Design the outer shell over the hot upper plate of a contact grill's lid. Millimetres: x from the middle, y forward from the hinge axis, heights up from the cooking face with the lid shut.

- Plate posts at x ±103, y 51 and 179, height 16.5 with the 0.3 mm heat shield that lies on them and is clamped by the shell. Their spigots, 6.6 across, stand 1.8 higher; 4.2 mm screws enter from above. The posts may reach 211 °C.
- The plate's rim reaches height 4.5. In front of y 206.5 its back rolls down at radius 28.5. The shell stays 0.5 clear of both.
- A sheet-metal skin 223 wide covers the top at height 39 and hooks under the front wall, 20.6 below the face. It has two 3.5 mm screws at x ±60, y 20, and an earth tab at y 11.
- Two handle arms with 25 × 44 mouths at x ±127.5, each held by two 3.5 mm screws 20 apart. Each arm takes 35 N, 76 mm in front.
- Two 8 mm lamps at x ±12, y 138.
- Leads in a sleeve enter at x 87 and must be clamped.
- Opened, the lid leans on its rear edge at x ±99.
- Yearly need: 300,000.

Phenolic insulates, and compression moulding gives the shell with 2.1 mm walls. The wells press on posts of up to 211 °C, and common wood-filled phenolic is good for only about 150 °C. The shell therefore needs a heat-resistant, glass- and mineral-filled grade whose data sheet covers 211 °C. Two cheeks flank a lower band, so the skin lies between them.

Four wells lead the screws down to the plate's posts. From the rear wall, 1.6 mm ribs at x ±99 run to the rear wells and carry the push of the resting lid to the screws.

Pads 2 mm high fit the arms' mouths and take sideways load off the screws. An arm's 35 N × 76 mm over a 20 mm screw pitch is about 130 N on one screw. The front face tilts 12°, so a driver working from inside clears the rim. The holes are still cored straight along the side core's pull, as slots tall enough for the tilted screws.

Bosses for the skin and for one sleeve clamp, the lamp holes and a slot for the earth tab complete it.

CAD program (FreeCAD, mm):

```python
"""Lid housing. The origin is the brief's, but z runs toward the food, down with the lid shut: a height in the brief is -z here."""

import FreeCAD as App
import Part
from FreeCAD import Vector
from math import atan2, cos, radians, sin, sqrt, tan

pivot_y = 207
skirt = 4.5
rim_gap = 0.5
upper_lip_y = 206.5
upper_lip_r = 24
loop_y = 92
post_pitch = (206, 128)
post_z = -16.5
spigot_r = 3.3
spigot_h = 1.8
spigot_play = 0.4
post_screw_hole = 5
small_hole = 3.9
wall, edge_r = 2.1, 8
rear_foot = (99, 282)
well_r = 5
clamp_pitch = 18
sleeve_in_lid = (70, 50, -27)
sleeve_seat = 4
boss_r, cut_pilot, cut_depth = 4.2, 2.9, 12  # for 3.5 mm thread-cutting screws in bakelite; with its draft the hole is 0.85 to 0.9 d along the thread
lid_half, lid_side_r, lid_crest, lid_rear, lid_top, lid_rear_r = 151.5, 200, 21, -16, -40.5, 22
sweep_y, sweep_r, cheek_x, root_y = 197, 205, 112, 238
bar_y = 309
bar_z = -17
collar_x = 79
tip_r = 15.5
arm_slope = 3.5
arm_heel = (228, 33)
root_tilt, root_at, root_mouth, root_pad, arm_screw_pitch = 12, (127.5, -26), (25, 44), 2, 20  # tilted, so that a driver clears the lid's rim
nose_y = 214
nose_z = -1
nose_r = 33.5
nose_turn = 124
skin_rear = 12
skin_z = -39
crown_r = 400
ridge_r = 30
crown_turn = 4
hook_flat = 1
hook_r = 0.5
skin_screws = [(-60, 20), (60, 20)]
lamps = [(-12, 138), (12, 138)]
lamp_hole = 8
skin_slot = (10, 4.6)
ramp = (nose_z - nose_r * cos(radians(crown_turn)) - skin_z) / sin(radians(crown_turn))  # from the ridge down to the nose
ridge_y = nose_y + nose_r * sin(radians(crown_turn)) - ramp * cos(radians(crown_turn))
hook_turn = 180 - crown_turn - nose_turn
hook_z = nose_z + (nose_r - hook_r) * cos(radians(hook_turn)) + hook_flat * sin(radians(hook_turn)) + hook_r
root_sin, root_cos = sin(radians(root_tilt)), cos(radians(root_tilt))
ROOT = App.Placement(
    Vector(0, root_y, hook_z),
    App.Rotation(Vector(-1, 0, 0), Vector(0, root_sin, root_cos), Vector(0, root_cos, -root_sin), "ZXY"),
)  # where the arms meet the lid
SIDEWAYS = App.Rotation(Vector(1, 1, 1), 120)  # turns x to y, y to z and z to x
SIDES = (-1, 1)
posts = [(i * post_pitch[0] / 2, pivot_y - loop_y + j * post_pitch[1] / 2) for i in SIDES for j in SIDES]
arm_seats = [ROOT.multVec(Vector(-s * root_at[0], root_at[1] + k * arm_screw_pitch / 2, 0)) for s in SIDES for k in SIDES]
clamp_screws = [(s * clamp_pitch / 2, 0) for s in SIDES]
lid_clamps = [(Vector(*sleeve_in_lid) + Vector(0, 0, sleeve_seat / 2), sleeve_seat)]
rear_well_y = pivot_y - loop_y - post_pitch[1] / 2
spigot_z = post_z - spigot_h
seat_z = spigot_z - 0.2 - wall


def rounding(before, corner, after, r):
    """The arc that rounds the corner between two straight sides."""
    a = (before - corner).normalize()
    b = (after - corner).normalize()
    half = a.getAngle(b) / 2
    middle = corner + (a + b).normalize() * (r / sin(half) - r)
    return Part.Arc(corner + a * (r / tan(half)), middle, corner + b * (r / tan(half)))


def shrunk(wire, inset):
    return wire.makeOffset2D(-inset).Wires[0] if inset else wire


def drafted(wire, h, draft):
    """A prism of height h on a flat outline, narrowing by its draft."""
    top = shrunk(wire, h * tan(radians(draft))).translated(Vector(0, 0, h))
    return Part.makeLoft([wire, top], True)


def rectangle(width, depth, z=0):
    x, y = width / 2, depth / 2
    return Part.makePolygon([Vector(-x, -y, z), Vector(x, -y, z), Vector(x, y, z), Vector(-x, y, z), Vector(-x, -y, z)])


def rounded_rectangle(width, depth, r):
    return shrunk(rectangle(width - 2 * r, depth - 2 * r), -r)


def rib(at, width, depth, z, h, draft=0.6):
    """A block with its top at z that widens by its draft toward its foot, h below."""
    grow = 2 * h * tan(radians(draft))
    block = Part.makeLoft([rectangle(width + grow, depth + grow, z - h), rectangle(width, depth, z)], True)
    return block.translated(Vector(*at, 0))


def beyond(place, offset=0):
    """All that lies on the far side of a plane."""
    space = Part.makeBox(1000, 1000, 400, Vector(-500, -500, offset))
    space.Placement = place
    return space


def post(at, z0, z1, r, draft=2):
    """A round boss or core of radius r at z1 that widens by its draft toward z0."""
    h, base, way = abs(z1 - z0), Vector(*at, z0), Vector(0, 0, z1 - z0)
    return Part.makeCone(r + h * tan(radians(draft)), r, h, base, way) if draft else Part.makeCylinder(r, h, base, way)


def over_upper_face(depth):
    """All that lies on the food's side of the upper cooking face and its lip, and depth behind them."""
    r = upper_lip_r + depth
    space = Part.makeBox(440, 400, 120, Vector(-220, upper_lip_y + r - 400, -depth))
    lip = [e for e in space.Edges if e.BoundBox.YMin > upper_lip_y and e.BoundBox.ZMax < 0]
    return space.makeFillet(r, lip)


def wells(mouth_z, grow=0):
    """The sunk seats of the four screws that draw a housing onto its plate. Grown, their tops clamp the heat shield."""
    return [post(at, mouth_z, seat_z + (post_z - seat_z) * grow / wall, well_r + grow, 1.5) for at in posts]


def well_holes():
    """For each screw, and for the spigot of the plate's post."""
    return [hole for at in posts for hole in (post(at, seat_z, post_z, post_screw_hole / 2, 0), post(at, post_z, seat_z + wall, spigot_r + spigot_play))]


def clamp_seat(d):
    """Two bosses for a clamp, and between them the cable's saddle, d below their tops."""
    seat = rib((0, 0), clamp_pitch, 3, -d, 30)
    for at in clamp_screws:
        seat = seat.fuse(post(at, -40, 0, boss_r, 0.6))
    for at in clamp_screws:
        seat = seat.cut(post(at, 0, -cut_depth, cut_pilot / 2, 0.55))
    return seat


def lid_side(inset):
    """The right cheek of the lid, which flows on into the arm."""
    r, centre_x = lid_side_r - inset, lid_half - lid_side_r
    low_x, high_x = (centre_x + sqrt(r**2 - (z - lid_crest) ** 2) for z in (-50, 50))
    low, high = Vector(low_x, sweep_y, -50), Vector(high_x, sweep_y, 50)
    bulge = Part.Arc(low, Vector(centre_x + r, sweep_y, lid_crest), high).toShape()
    back = Part.makePolygon([high, Vector(60, sweep_y, 50), Vector(60, sweep_y, -50), low])
    section = Part.Face(Part.Wire([bulge] + back.Edges))
    flank = section.revolve(Vector(lid_half - sweep_r, sweep_y, 0), Vector(0, 0, 1), 55)
    flank = flank.fuse(section.extrude(Vector(0, -sweep_y - 30, 0)))

    tip = [Vector(bar_y + tip_r * cos(radians(a)), bar_z + tip_r * sin(radians(a)), 0) for a in (arm_slope - 90, arm_slope / 2 - 5, 80)]
    crown = Vector(tip[0].x - (tip[0].y - lid_top) / tan(radians(arm_slope)), lid_top, 0)
    heel = Vector(*arm_heel, 0)
    rear_high = Vector(lid_rear - 1, arm_heel[1], 0)
    rear_low = Vector(lid_rear + 1, lid_top, 0)

    # the arm's hollow leaves the tip tangentially
    chord = heel - tip[2]
    lean = (radians(80 + 90) - atan2(chord.y, chord.x)) / 2
    hollow = (tip[2] + heel) * 0.5 + Vector(-chord.y, chord.x, 0) * (tan(lean) / 2)

    crown_arc = rounding(rear_low, crown, tip[0], crown_r)
    rear_arc = rounding(rear_high, rear_low, crown, lid_rear_r)
    side = Part.Wire(
        [Part.Arc(*tip).toShape(), Part.Arc(tip[2], hollow, heel).toShape()]
        + Part.makePolygon([heel, rear_high, rear_arc.StartPoint]).Edges
        + [
            rear_arc.toShape(),
            Part.makeLine(rear_arc.EndPoint, crown_arc.StartPoint),
            crown_arc.toShape(),
            Part.makeLine(crown_arc.EndPoint, tip[0]),
        ]
    )
    cheek = drafted(shrunk(side, inset), 80, 1)
    cheek.Placement = App.Placement(Vector(collar_x - 4, 0, 0), SIDEWAYS)
    cheek = cheek.common(flank).Solids[0]

    def on_rim(edge):
        """Along the outer rim, but neither on its top nor where the sweep begins."""
        box = edge.BoundBox
        return box.XMin > collar_x and box.YLength > 0.5 and edge.CenterOfMass.z < arm_heel[1] - 5

    return cheek.makeFillet(edge_r - inset, [edge for edge in cheek.Edges if on_rim(edge)])


def lid_body(inset):
    """Two cheeks, and between them the lower band on which the skin lies."""
    half = cheek_x + inset + 0.9
    half_top = half - 100 / tan(radians(89))
    between = Part.makePolygon([Vector(x, -400, z) for x, z in ((-half, -50), (half, -50), (half_top, 50), (-half_top, 50), (-half, -50))])
    between = Part.Face(between).extrude(Vector(0, 800, 0))

    front = Vector(nose_y + nose_r, skin_z + (nose_y + nose_r - ridge_y) * tan(radians(crown_turn)), 0)
    front_high = Vector(front.x, arm_heel[1], 0)
    rear_high = Vector(lid_rear + 0.5, arm_heel[1], 0)
    rear_low = Vector(lid_rear + 2.5, skin_z, 0)
    ridge = Vector(ridge_y, skin_z, 0)
    rear_arc = rounding(rear_high, rear_low, ridge, lid_rear_r)
    ridge_arc = rounding(rear_low, ridge, front, ridge_r)
    nose_arc = rounding(ridge, front, front_high, nose_r)
    band = Part.Wire(
        [
            rear_arc.toShape(),
            Part.makeLine(rear_arc.EndPoint, ridge_arc.StartPoint),
            ridge_arc.toShape(),
            Part.makeLine(ridge_arc.EndPoint, nose_arc.StartPoint),
            nose_arc.toShape(),
        ]
        + Part.makePolygon([nose_arc.EndPoint, front_high, rear_high, rear_arc.StartPoint]).Edges
    )
    width = 2 * (cheek_x + 4)
    band = Part.Face(shrunk(band, inset)).extrude(Vector(0, 0, width))
    band.Placement = App.Placement(Vector(-width / 2, 0, 0), SIDEWAYS)

    cheek = lid_side(inset)
    cheeks = cheek.fuse(cheek.mirror(Vector(0, 0, 0), Vector(1, 0, 0)))
    return cheeks.cut(between).fuse(band).cut(beyond(ROOT, -inset))


def arm_screw_slots():
    """Cored straight through the front wall, and tall enough for the tilted screws."""
    r = (small_hole - 0.1) / 2
    x = (small_hole + 1) / 2 - r
    outline = Part.Wire(
        [
            Part.makeLine(Vector(-x, -r, 0), Vector(x, -r, 0)),
            Part.Arc(Vector(x, -r, 0), Vector(x + r, 0, 0), Vector(x, r, 0)).toShape(),
            Part.makeLine(Vector(x, r, 0), Vector(-x, r, 0)),
            Part.Arc(Vector(-x, r, 0), Vector(-x - r, 0, 0), Vector(-x, -r, 0)).toShape(),
        ]
    )
    slot = drafted(outline, 8, -1)
    slot.Placement = App.Placement(Vector(0, -4, 0), SIDEWAYS.inverted())
    return [slot.translated(seat).common(beyond(ROOT, -wall)) for seat in arm_seats]


# ribs that lead the push of the resting lid to the rear screws
inner = [rib((s * rear_foot[0], (lid_rear + rear_well_y) / 2), 1.6, rear_well_y - lid_rear, post_z - 1, 25) for s in SIDES]
inner += wells(lid_top, wall)
inner += [post(at, lid_top, skin_z + 13, boss_r, 1) for at in skin_screws]
inner += [clamp_seat(d).translated(place) for place, d in lid_clamps]
inner = inner[0].multiFuse(inner[1:]).common(lid_body(wall / 2))

part = (
    lid_body(0)
    .cut(lid_body(wall))
    .fuse(inner)
    .cut(over_upper_face(skirt + rim_gap))
    .cut(beyond(App.Placement(), hook_z))
)

# pads that locate the arms
outline = rounded_rectangle(root_mouth[0] - 0.3, root_mouth[1] - 0.3, 4)
for s in SIDES:
    pad = drafted(outline, root_pad, root_tilt + 3)
    pad.Placement = ROOT * App.Placement(Vector(s * root_at[0], root_at[1], 0), App.Rotation())
    part = part.fuse(pad)

for hole in wells(lid_top) + well_holes():
    part = part.cut(hole)
for hole in [post(at, skin_z, skin_z + 10.5, cut_pilot / 2, 0.55) for at in skin_screws] + [post(at, skin_z, skin_z + wall, lamp_hole / 2, 0) for at in lamps]:
    part = part.cut(hole)
for slot in arm_screw_slots():
    part = part.cut(slot)
slot = Part.Face(rounded_rectangle(skin_slot[0], skin_slot[1], 1)).extrude(Vector(0, 0, wall + 0.5))
part = part.cut(slot.translated(Vector(0, skin_rear + 1, skin_z)))

result = part.removeSplitter()
Part.show(result)
```
